The outer link of a stacking robot runs from elbow to wrist, 1,030 mm. X starts at the elbow axis and Z runs along it.

Elbow reducer: body 196 mm, back at Z = 61; its 238 mm rim seats at Z = 71 with twelve M10 on a 218 mm circle. A gear case bolts on at Z = -80: M8 on a 114 mm circle, at 30, 90 and 126 degrees either side of X, with 10 mm pins at 60. The input shaft joins both.

Two wrist cheeks seat at Z = 62 and -62, from X = 835: M10 at X = 872 (Y ±35) and 917 (±37), 10 mm pins at 894 (±35). Two 15 mm shafts run inside at Z = 32 and -32, from motors behind X = -190 to gearboxes 44 mm square at X = 928, Y = 0. Toward the motors they fall 3 degrees, so that they pass the input shaft at Y = -49 and reach the rear at Y = -59; they need a bearing support midway and hand access.

The motors' plate bolts on at the rear, square to the shafts: M8 at Z = 50 and -50, 35 mm above and below the shafts, with 6 mm pins at Z = 0. A sheet cover over the hand access takes M5 at X = 144, 475 and 806 (Z ±24), on seats at Y = 109, 86 and 63. Three hose cleats and a clip take M5 underneath, at X = 370, 600, 790 and 826.

Elbow peak 4,000 N m; twist 584 N m, reversing. Ten a year.

The link's weight loads the elbow, and the shafts want a hollow inside, so the link is an aluminium sand casting round one core. A356 is solution treated and aged before milling.

Twist decides the section. At the slim end, about 100 x 130 mm with 7 mm walls, a closed box sees 584,000 / (2 x 93 x 123 x 7) = 3.6 MPa. Slit along its length it would see about 83. So the box stays closed but for two hand holes on top, 240 and 120 mm long, the short one toward the wrist. Beside the long one the sides carry the twist by bending. At its slimmer end that is 584,000 / 132 = 4,420 N on each, over half the hole's length; a side of 7 x 120 mm alone would see 4,420 x 120 / (7 x 120² / 6) = 32 MPa, against about 60 that sand-cast A356-T6 bears reversing. Under the cheeks' seats, from X = 835 to 860, milling leaves the sides 4 mm, which see 584,000 / (2 x 93 x 120 x 4) = 6.5 MPa.

Depth grows from 100 mm at the wrist to 219 at the elbow, as the bending does. A round boss carries the reducer, with a seal seat, an O-ring groove and grease ports. A pad opposite takes the gear case. The rear wall is 22 mm for the motor plate, and a pad inside carries the shafts' support. The nose is slotted for the gearboxes.

The part in CadQuery (millimetres):

```python
"""Forearm."""

import math
import cadquery as cq

FORE_LENGTH = 1030
PITCH = {5: 0.8, 8: 1.25, 10: 1.5}
THREAD = {5: 10, 8: 18, 10: 22}  # depth of blind threads
DRAFT = 1.2
LEAD_IN = 0.5
DOWEL_DEPTH = 14
DOWEL_PRESS = 0.03
PORT_D = 8
PORT_PITCH = 1
PORT_THREAD = 11
PORT_WAY = 5
ZERO_W, ZERO_DEPTH, ZERO_L = 6, 4, 20  # at each rotary axis's zero, a slot on either side of the joint lies in line and takes a gauge key
ELBOW_SEAL = (35, 52, 7)
ELBOW_GEAR = dict(body=196, length=114, rim=238, rim_at=88, rim_t=16, circle=218, screws=12)
ELBOW_RING = 160
RING_GROOVE = 5.4
RING_ROOM = 3.1
ELBOW_FACE = 175
FORE_ROWS = [(-205, -104, 52, 72), (-90, -110, 95, 76), (25, -111, 108, 76), (140, -97, 95, 75), (255, -79, 78, 73), (370, -66, 65, 71),
             (485, -57, 56, 69), (600, -52, 51, 67), (715, -49, 48, 66), (830, -48, 48, 65), (945, -50, 50, 65)]
FORE_WALL, FORE_CORNER, FORE_PARTING, FORE_BOSS_R, FORE_BOSS_TOP, FORE_PAD_R, FORE_PAD = 7, 11, 42, 127, 97, 90, -80
ELBOW_SEAT = ELBOW_FACE - ELBOW_GEAR["rim_at"] - ELBOW_GEAR["rim_t"]
ELBOW_BACK = ELBOW_FACE - ELBOW_GEAR["length"]
FORE_END, NOSE_START, NOSE_SLOT, NOSE_WAY, FORE_REAR, REAR_WALL = 932, 835, (897, 26), (23, 50), -190, 22
COVER_START = (130, 112)
COVER_SLOPE = -4
COVER_T = 2
COVER_RIBS, COVER_RIB_L, COVER_SCREW_Y, WINDOWS, WINDOW_W = (14, 346, 678), 22, 24, ((70, 310), (460, 580)), 60  # the front hand hole is short, so that the slim end stays a closed box against twist
CLEAT_XS = (370, 600, 790)
CLEAT_Z = 8
CLIP_X = 826
CASE_CIRCLE = 114
ELBOW_WAY = 44
BOSS_PORT_Z = 51
BOSS_PORT_R = 74
SHAFT_TILT = 3
SHAFT_Z = 32
SHAFT_ROOM = 36
STEADY_X = -523
STEADY_H = 32
STEADY_HOLES = (-9, 9)
STEADY_PAD = (18, 36)
MOTOR_PLATE_HOLES = [(x, y) for x in (-50, 50) for y in (-35, 35)]
MOTOR_PLATE_DOWELS, MOTOR_PLATE_DOWEL = [(0, -35), (0, 35)], 6
CHEEK_IN = 62
CHEEK_ROOT = -195
CHEEK_SCREWS = [(x, s * y) for x, y in ((-113, 37), (-158, 35)) for s in (1, -1)]
CHEEK_DOWELS = [(-136, 35), (-136, -35)]
BELT_SPAN = 101.9


def sin(a):
    return math.sin(math.radians(a))


def cos(a):
    return math.cos(math.radians(a))


def tan(a):
    return math.tan(math.radians(a))


def clusters(r, angles):
    return [(r * cos(a), r * sin(a)) for a in angles]


def circle_of(n, d, first=0):
    return clusters(d / 2, [first + 360 * k / n for k in range(n)])


REAR_X = round(FORE_REAR - FORE_LENGTH + BELT_SPAN)  # the forearm's rear face on the shaft line
CASE_HOLES, CASE_DOWELS = clusters(CASE_CIRCLE / 2, (-126, -90, -30, 30, 90, 126)), clusters(CASE_CIRCLE / 2, (-60, 60))


def on_shaft(work):
    """Moves work to the shaft line: origin midway between the two gearboxes, X along the drive shafts."""
    return work.rotate((0, 0, 0), (0, 0, 1), SHAFT_TILT).translate((FORE_LENGTH - BELT_SPAN, 0, 0))


def on_cover(work):
    """Moves work to the cover: X along its slope, Y outward."""
    return work.rotate((0, 0, 0), (0, 0, 1), COVER_SLOPE).translate((*COVER_START, 0))


def spun(points):
    """Revolves (radius, z) points about Z."""
    return cq.Workplane("XZ").polyline(points).close().revolve(360, (0, 0, 0), (0, 1, 0))


def rod(d, z0, z1):
    return cq.Workplane(origin=(0, 0, z0)).circle(d / 2).extrude(z1 - z0)


def slab(x, y, z):
    return cq.Workplane(origin=(sum(x) / 2, sum(y) / 2, sum(z) / 2)).box(x[1] - x[0], y[1] - y[0], z[1] - z[0])


def both(size):
    return (-size / 2, size / 2)


def drilled(face, points, d, depth):
    return face.pushPoints(points).circle(d / 2).extrude(-depth)


def tapped(face, points, d):
    """A blind thread, with the tap drill running on for two and a half pitches."""
    depth, pitch = THREAD[d], PITCH[d]
    thread = drilled(face, points, d, depth)
    return thread.union(drilled(face, points, round(d - pitch + 0.01, 1), depth + 2.5 * pitch))


def reamed(face, points, d):
    """A blind dowel hole; the drill goes a little deeper than the reamer."""
    hole = drilled(face, points, d, DOWEL_DEPTH)
    return hole.union(drilled(face, points, round(d - 0.3, 1), DOWEL_DEPTH + 1))


def fore_loft(inset):
    """The tapering box section; top and bottom lean in from the parting."""
    sections = []
    for x, low, high, half in FORE_ROWS:
        low, high, half = low + inset, high - inset, half - inset
        near, far = (half - FORE_PARTING) * tan(DRAFT), (half + FORE_PARTING) * tan(DRAFT)
        points = [(low, FORE_PARTING), (low + far, -half), (high - far, -half), (high, FORE_PARTING), (high - near, half), (low + near, half)]
        section = cq.Face.makeFromWires(cq.Wire.makePolygon([cq.Vector(*p) for p in points], close=True))
        corners = [v for v in section.Vertices() if abs(v.Y - FORE_PARTING) > 1]
        section = section.fillet2D(max(FORE_CORNER - inset, 5), corners)
        sections.append(section.moved(cq.Plane.named("YZ", (x, 0, 0)).location).outerWire())
    return cq.Workplane(obj=cq.Solid.makeLoft(sections))


def cover_rib(s):
    """A rib across the top that carries the cover."""
    less = 2 * FORE_PARTING * tan(DRAFT)
    rib = (
        cq.Workplane(origin=(0, 0, FORE_PARTING))
        .center(s, -COVER_T - 34 / 2)
        .rect(COVER_RIB_L, 34)
        .workplane(offset=-2 * FORE_PARTING)
        .rect(COVER_RIB_L - 2 * less, 34)
        .loft(ruled=True)
    )
    return on_cover(rib)


FORE_SKIN = fore_loft(0)


def fore_outside():
    body = FORE_SKIN.union(
        spun([(0, FORE_PARTING - 2), (FORE_BOSS_R, FORE_PARTING - 2), (FORE_BOSS_R - (FORE_BOSS_TOP - FORE_PARTING) * tan(DRAFT), FORE_BOSS_TOP), (0, FORE_BOSS_TOP)])
    )
    body = body.union(spun([(0, FORE_PAD), (FORE_PAD_R, FORE_PAD), (FORE_PAD_R + 4, FORE_PAD + 12), (0, FORE_PAD + 12)]))
    for s in COVER_RIBS:
        body = body.union(cover_rib(s))
    return body


REAR_WINDOW = (2 * SHAFT_Z + 36, 40)


def fore_room():
    room = fore_loft(FORE_WALL)
    room = room.cut(on_shaft(slab((REAR_X - 100, REAR_X + REAR_WALL), both(400), both(200))))
    # the steady's pad
    room = room.cut(on_shaft(slab((STEADY_X - STEADY_PAD[0] / 2, STEADY_X + STEADY_PAD[0] / 2), (-60, -STEADY_H / 2), both(STEADY_PAD[1]))))
    room = room.cut(slab((NOSE_START + 25, FORE_LENGTH), both(200), both(200)))
    room = room.cut(rod(2 * FORE_BOSS_R - 6, FORE_PARTING - 0.5, FORE_BOSS_TOP))
    room = room.cut(rod(2 * FORE_PAD_R - 30, FORE_PAD, FORE_PAD + 26))
    # the pitch shaft and its hub pass under the elbow's boss
    length = 2 * FORE_BOSS_R + 10
    shaft = cq.Workplane("YZ", origin=(-FORE_LENGTH + BELT_SPAN - length / 2, 0, SHAFT_Z)).circle(SHAFT_ROOM / 2).extrude(length)
    room = room.union(on_shaft(shaft))
    # the way through the nose
    nose = (
        cq.Workplane("YZ", origin=(NOSE_START, 0, 0))
        .rect(2 * NOSE_WAY[0], 2 * NOSE_WAY[1])
        .extrude(FORE_END - NOSE_START + 10)
        .edges("|X")
        .fillet(8)
    )
    room = room.union(nose)
    rear = cq.Workplane("ZY", origin=(REAR_X - 10, 0, 0)).rect(*REAR_WINDOW).extrude(-REAR_WALL - 15).edges("|X").fillet(15)
    room = room.union(on_shaft(rear))
    # hand holes under the cover
    for s0, s1 in WINDOWS:
        window = cq.Workplane("ZX", origin=((s0 + s1) / 2, -4, 0)).rect(WINDOW_W, s1 - s0).extrude(-48).edges("|Y").fillet(15)
        room = room.union(on_cover(window))
    return room


def on_fore(points):
    return [(FORE_LENGTH + x, y) for x, y in points]


COVER_HOLES = [(y, s) for s in COVER_RIBS for y in (-COVER_SCREW_Y, COVER_SCREW_Y)]


def under_seat(x):
    """A screw's place on the curved underside."""
    line = cq.Edge.makeLine(cq.Vector(x, -300, CLEAT_Z), cq.Vector(x, 0, CLEAT_Z))
    point = min(line.intersect(FORE_SKIN.val()).Vertices(), key=lambda v: v.Y)
    face = min(FORE_SKIN.faces().vals(), key=lambda f: f.distance(point))
    return cq.Workplane(cq.Plane(point.Center(), normal=face.normalAt(point.Center())))


ELBOW_FLOOR, CHEEK_SEAT = ELBOW_BACK - 1, FORE_LENGTH + CHEEK_ROOT - 0.5
BOSS_WAYS = [(0, -BOSS_PORT_R), (0, BOSS_PORT_R)]
BOSS_PORT_DEPTH = FORE_BOSS_R - BOSS_PORT_R + PORT_WAY

arm = fore_outside().cut(fore_room())
arm = arm.cut(on_shaft(slab((REAR_X - 100, REAR_X), both(400), both(200))))
arm = arm.cut(slab((FORE_END, FORE_LENGTH), both(200), both(200)))

# the bevel gearboxes lie here
nose_slot = (
    cq.Workplane(origin=(NOSE_SLOT[0], 0, 0))
    .box(FORE_END - NOSE_SLOT[0] + 12, 2 * NOSE_SLOT[1], 160, centered=(False, True, True))
    .edges("|Z")
    .fillet(10)
)
arm = arm.cut(nose_slot)

# seats of the cheeks
cheek_face = cq.Workplane(origin=(0, 0, CHEEK_IN))
cheek = (
    slab((CHEEK_SEAT, FORE_LENGTH), both(200), (CHEEK_IN, 80))
    .union(tapped(cheek_face, on_fore(CHEEK_SCREWS), 10))
    .union(reamed(cheek_face, on_fore(CHEEK_DOWELS), 10 - DOWEL_PRESS))
)
arm = arm.cut(cheek).cut(cheek.mirror("XY"))

# the elbow gearbox's bore, its seal's seat and the way through, with lead-ins at the mouths
rim_r, body_r, seal_r = ELBOW_GEAR["rim"] / 2 + 1, ELBOW_GEAR["body"] / 2, ELBOW_SEAL[1] / 2
elbow_bore = spun([
    (0, FORE_BOSS_TOP),
    (rim_r, FORE_BOSS_TOP),
    (rim_r, ELBOW_SEAT),
    (body_r + LEAD_IN, ELBOW_SEAT),
    (body_r, ELBOW_SEAT - LEAD_IN),
    (body_r, ELBOW_FLOOR),
    (seal_r + LEAD_IN, ELBOW_FLOOR),
    (seal_r, ELBOW_FLOOR - LEAD_IN),
    (seal_r, ELBOW_FLOOR - ELBOW_SEAL[2]),
    (ELBOW_WAY / 2, ELBOW_FLOOR - ELBOW_SEAL[2]),
    (ELBOW_WAY / 2, FORE_PAD),
    (0, FORE_PAD),
])
arm = arm.cut(elbow_bore)

# the groove for an O-ring in one face, which seals against another
ring_r, ring_floor = ELBOW_RING / 2, ELBOW_BACK - RING_ROOM
arm = arm.cut(spun([(ring_r, ELBOW_FLOOR), (ring_r + RING_GROOVE, ELBOW_FLOOR), (ring_r + RING_GROOVE, ring_floor), (ring_r, ring_floor)]))

rim_holes = circle_of(ELBOW_GEAR["screws"], ELBOW_GEAR["circle"], 180 / ELBOW_GEAR["screws"])
arm = arm.cut(tapped(cq.Workplane(origin=(0, 0, ELBOW_SEAT)), rim_holes, 10))

pad_face = cq.Workplane(cq.Plane((0, 0, FORE_PAD), (1, 0, 0), (0, 0, -1)))
arm = arm.cut(tapped(pad_face, CASE_HOLES, 8))
arm = arm.cut(reamed(pad_face, CASE_DOWELS, 10 - DOWEL_PRESS))

rear_face = cq.Workplane("ZY", origin=(REAR_X, 0, 0))
arm = arm.cut(on_shaft(drilled(rear_face, MOTOR_PLATE_HOLES, 8, REAR_WALL)))
arm = arm.cut(on_shaft(drilled(rear_face, MOTOR_PLATE_DOWELS, MOTOR_PLATE_DOWEL - DOWEL_PRESS, DOWEL_DEPTH)))

# ports for a nipple or plug, whose tap drill runs on to the grease
port_face = cq.Workplane("ZX", origin=(0, FORE_BOSS_R, BOSS_PORT_Z))
port = drilled(port_face, [(0, 0)], PORT_D, PORT_THREAD).union(drilled(port_face, [(0, 0)], PORT_D - PORT_PITCH, BOSS_PORT_DEPTH))
arm = arm.cut(port).cut(port.mirror("XZ"))
arm = arm.cut(drilled(cq.Workplane(origin=(0, 0, ELBOW_FLOOR)), BOSS_WAYS, PORT_WAY, ELBOW_FLOOR - BOSS_PORT_Z))

arm = arm.cut(on_cover(tapped(cq.Workplane("ZX", origin=(0, -COVER_T, 0)), COVER_HOLES, 5)))
steady_face = cq.Workplane("ZX", origin=(STEADY_X, -STEADY_H / 2, 0))
arm = arm.cut(on_shaft(tapped(steady_face, [(z, 0) for z in STEADY_HOLES], 5)))

for x in (*CLEAT_XS, CLIP_X):
    arm = arm.cut(drilled(under_seat(x), [(0, 0)], 5, FORE_WALL + 0.5))

# the elbow's zero: the links square
zero_slot = (
    cq.Workplane(origin=(-(ELBOW_GEAR["rim"] / 2 - 3 + ZERO_L / 2), 0, FORE_BOSS_TOP))
    .slot2D(ZERO_L + ZERO_W, ZERO_W)
    .extrude(-ZERO_DEPTH)
)
arm = arm.cut(zero_slot)

result = arm
```
